The foremost piece of an underwater survey vehicle holds a forward echo sounder and lets it look ahead through the piece. It is also the first thing to touch a quay wall.

Measured aft from the front face of the nose shell:
- The shell's bore is 88.4 mm across for 23 mm; its front face is 104 mm across outside.
- Four M3 screws come in radially through the shell at 17 mm, on the diagonals.
- The sounder's body is 48 mm across and runs from 23 mm ahead of the datum to 27 mm behind it. There it has two lugs, 14 mm wide, for M4 screws 72 mm apart on a horizontal line.

The piece may stand up to 45 mm ahead of the datum. Water must fill the space round the sounder and leave no air in front of it. Pressure is equal on both sides. The piece lives in salt water and sun. Ten a year.

Acetal takes up little water, does not corrode and stands knocks, and ten a year suit turning from rod. The rod must be black, UV-stabilised acetal, as the natural grade chalks and turns brittle in the sun. The spigot and hollow are turned first, then the outside, and the holes are drilled last.

The outside is a ball face of 50.9 mm radius, 39 mm deep. A shoulder 99 mm across rests on the shell's front face, so a bump goes into the shell and not into the M3 screws. The 88 mm spigot carries their threads.

In front of the sounder the wall is 4 mm thick and follows the outer curve, so sound crosses an even thickness. Only the middle 22 mm is flat inside, 5.3 mm thick on the axis. The signal lost in the wall is to be tested.

The hollow is 58 mm across, which leaves 5 mm of water round the sounder. Its back is open above and below the two lugs, so air leaves at the top as water enters. The lugs screw to the back face.

The part in FreeCAD (millimetres):

```python
"""Nose tip. X runs aft from its foremost point, so the shell's front face is at x = 39; Z points up."""

import FreeCAD as App
import Part
from FreeCAD import Vector
from math import cos, radians, sin

SHELL_FRONT = 39
TIP_R = 49.5
TIP_SEAT_R = 44
TIP_END = 66
TIP_SCREW_X = 56
SOUNDER_SCREW_Y = 36
TIP_ROOM_R, TIP_WALL, TIP_FLAT_R = 29, 4, 11  # the tip is a flooded sonar dome, open to the nose above and below the sounder
THRUSTER_ANGLES = (45, 135, 225, 315)
PITCH = {2: 0.4, 2.5: 0.45, 3: 0.5, 4: 0.7, 5: 0.8, 6: 1, 8: 1.25, 10: 1.5}


def polar(r, angle):
    return -r * cos(radians(angle)), r * sin(radians(angle))


def radial(x, angle, r):
    """A place on the hull whose Z points outward."""
    return App.Placement(Vector(x, *polar(r, angle)), App.Rotation(Vector(0, 0, 1), Vector(0, *polar(1, angle))))


def aft(x, y=0, z=0):
    return App.Placement(Vector(x, y, z), App.Rotation(Vector(0, 0, 1), Vector(1, 0, 0)))


def tapped(places, size, thread, spare=3):
    """Bits for like holes; depth is that of the full diameter."""
    r, mouth = round(size - PITCH[size], 1) / 2, size / 2
    depth = thread + spare * PITCH[size]
    section = [(0, 1), (mouth, 1), (mouth, -thread), (r, -thread), (r, -depth), (0, -depth - 0.6 * r), (0, 1)]
    profile = Part.Face(Part.makePolygon([Vector(x, 0, z) for x, z in section]))
    bit = profile.revolve(Vector(0, 0, 0), Vector(0, 0, 1), 360)
    return [bit.transformed(place.toMatrix()) for place in places]


TIP_BACK = [(SHELL_FRONT, TIP_R), (SHELL_FRONT, TIP_SEAT_R), (TIP_END - 1, TIP_SEAT_R), (TIP_END, TIP_SEAT_R - 1)]
TIP_BALL_R = (TIP_R**2 + SHELL_FRONT**2) / (2 * SHELL_FRONT)
TIP_INNER_R = TIP_BALL_R - TIP_WALL
TIP_WINDOW = [(TIP_BALL_R - (TIP_INNER_R**2 - r**2) ** 0.5, r) for r in (TIP_ROOM_R, TIP_FLAT_R)]
TIP_BORE = [(TIP_END, TIP_ROOM_R + 0.5), (TIP_END - 0.5, TIP_ROOM_R), TIP_WINDOW[0]]


def polyline(*points):
    return Part.makePolygon([Vector(x, y, 0) for x, y in points]).Edges


def ball_arc(start, end, r):
    """An arc about the centre of the tip's ball."""
    centre = Vector(TIP_BALL_R, 0, 0)
    start, end = Vector(*start, 0), Vector(*end, 0)
    outward = (start + end) * 0.5 - centre
    outward.normalize()
    return Part.Arc(start, centre + outward * r, end).toShape()


def make_nose_tip():
    profile = Part.Wire([
        ball_arc((0, 0), TIP_BACK[0], TIP_BALL_R),
        *polyline(*TIP_BACK, *TIP_BORE),
        ball_arc(*TIP_WINDOW, TIP_INNER_R),
        *polyline(TIP_WINDOW[1], (TIP_WINDOW[1][0], 0), (0, 0)),
    ])
    tip = Part.Face(profile).revolve(Vector(0, 0, 0), Vector(1, 0, 0), 360)
    holes = tapped([radial(TIP_SCREW_X, a, TIP_SEAT_R) for a in THRUSTER_ANGLES], 3, 11.5)
    holes += tapped([aft(TIP_END, y) for y in (-SOUNDER_SCREW_Y, SOUNDER_SCREW_Y)], 4, 10)
    return tip.cut(holes)


result = make_nose_tip()
Part.show(result)
```
